- Keeps a quadcopter's two battery leads off the metal of its cage and out of the rear propellers.
- Datum: the base's top surface, under the middle of the cage's rear cross bar; x forward, y left, z up.
- The bar is 4 mm square and 20 mm long between the side plates, with its underside at z 1. Two M2 screws rise into it at y ±2.5.
- The leads are 2.3 mm thick. They start 11.5 mm ahead of the bar, at y 0.4 and 5.6 and about z 7, and end in a plug some 44 mm behind it and 18 mm to the right.
- The propellers sweep above z 13.5, partly over the plug.
- A cable tie, 1.8 mm wide, is to hold the leads; pilots tug them at every battery change.
- They carry up to 25 A for 5 s. Needed: 300 a year.

The bar itself can carry the guide, so no extra screws are needed. A closed sleeve slips over it, 19.6 mm long with walls of about 1 mm, and covers the metal where the leads cross. The bar's own screws pass through the 1 mm floor and clamp it, so a tug on the leads goes into the base.

Behind the sleeve stands a saddle 4.8 mm wide, just enough for two 2.3 mm leads side by side. It points 35° to the right of straight back, toward the plug, and slopes down 15°, so the leads leave low, under the propellers. A groove 2.2 mm wide and 1 mm deep underneath keeps the tie from sliding off the end.

PA12 insulates and stands the warmth of the leads. Powder printing makes the sleeve and skewed saddle as one piece without a mould. It is printed on its end, so that the sleeve's closed profile lies in the layers.

The part in CadQuery (millimetres):

```python
"""Lead guide. The brief's datum lies at (-22.5, 0, 5) here; the axes run the same way."""

import cadquery as cq

PAD_T = 2
BASE_T = 3
DECK = PAD_T + BASE_T
CAGE_W = 20
FOOT_X = 22.5
FOOT_SCREW_Y = 2.5  # the bar's two screws stand this far to either side of its middle
BAR = 4
SLEEVE_WALL, SLEEVE_PLAY, SLEEVE_HOLE = 1, 0.4, 2.6  # each bar runs in a closed nylon sleeve, whose floor its screws clamp
BAR_Z = DECK + SLEEVE_WALL + BAR / 2
SLEEVE_W, SLEEVE_TOP = BAR + SLEEVE_PLAY + 2 * SLEEVE_WALL, BAR_Z + BAR / 2 + SLEEVE_PLAY + SLEEVE_WALL
SADDLE_AT, SADDLE_HEADING, SADDLE_SLOPE = (-29, -3, 10.2), 215, 15  # its top, under the tie
SADDLE_ROOT, SADDLE_TIP, SADDLE_W, SADDLE_T, SADDLE_R, TIE_GROOVE = 8, 2.4, 4.8, 4, 1.2, (2.2, 1)


def sleeve(x):
    """The closed sleeve of the foot bar at x."""
    return (
        cq.Workplane("XY", origin=(x, 0, DECK))
        .box(SLEEVE_W, CAGE_W - SLEEVE_PLAY, SLEEVE_TOP - DECK, centered=(True, True, False))
        .edges("|Y and >Z")
        .fillet(SLEEVE_WALL)
    )


def bar_room(x):
    """The way of a foot bar through its sleeve, and of its screws through the floor."""
    return (
        cq.Workplane("XY", origin=(x, 0, DECK + SLEEVE_WALL))
        .box(BAR + SLEEVE_PLAY, 2 * CAGE_W, BAR + SLEEVE_PLAY, centered=(True, True, False))
        .pushPoints([(0, FOOT_SCREW_Y), (0, -FOOT_SCREW_Y)])
        .circle(SLEEVE_HOLE / 2)
        .extrude(-DECK)
    )


def make_saddle():
    """The saddle with its tie groove, cut off at the sleeve's top and middle."""
    groove_w, groove_d = TIE_GROOVE
    saddle = (
        cq.Workplane("XZ")
        .moveTo(-SADDLE_ROOT, -SADDLE_T)
        .lineTo(-groove_w / 2, -SADDLE_T)
        .lineTo(-groove_w / 2, -SADDLE_T + groove_d)
        .lineTo(groove_w / 2, -SADDLE_T + groove_d)
        .lineTo(groove_w / 2, -SADDLE_T)
        .lineTo(SADDLE_TIP, -SADDLE_T)
        .lineTo(SADDLE_TIP, -SADDLE_R)
        .tangentArcPoint((SADDLE_TIP - SADDLE_R, 0), relative=False)
        .lineTo(-SADDLE_ROOT, 0)
        .close()
        .extrude(SADDLE_W / 2, both=True)
        .rotate((0, 0, 0), (0, 1, 0), SADDLE_SLOPE)
        .rotate((0, 0, 0), (0, 0, 1), SADDLE_HEADING)
        .translate(SADDLE_AT)
    )
    keep = cq.Workplane("XY", origin=(-FOOT_X - CAGE_W / 2, 0, 0)).box(CAGE_W, 2 * CAGE_W, 2 * SLEEVE_TOP)
    return saddle.intersect(keep)


def make_lead_guide():
    return make_saddle().union(sleeve(-FOOT_X)).cut(bar_room(-FOOT_X))


result = make_lead_guide()
```
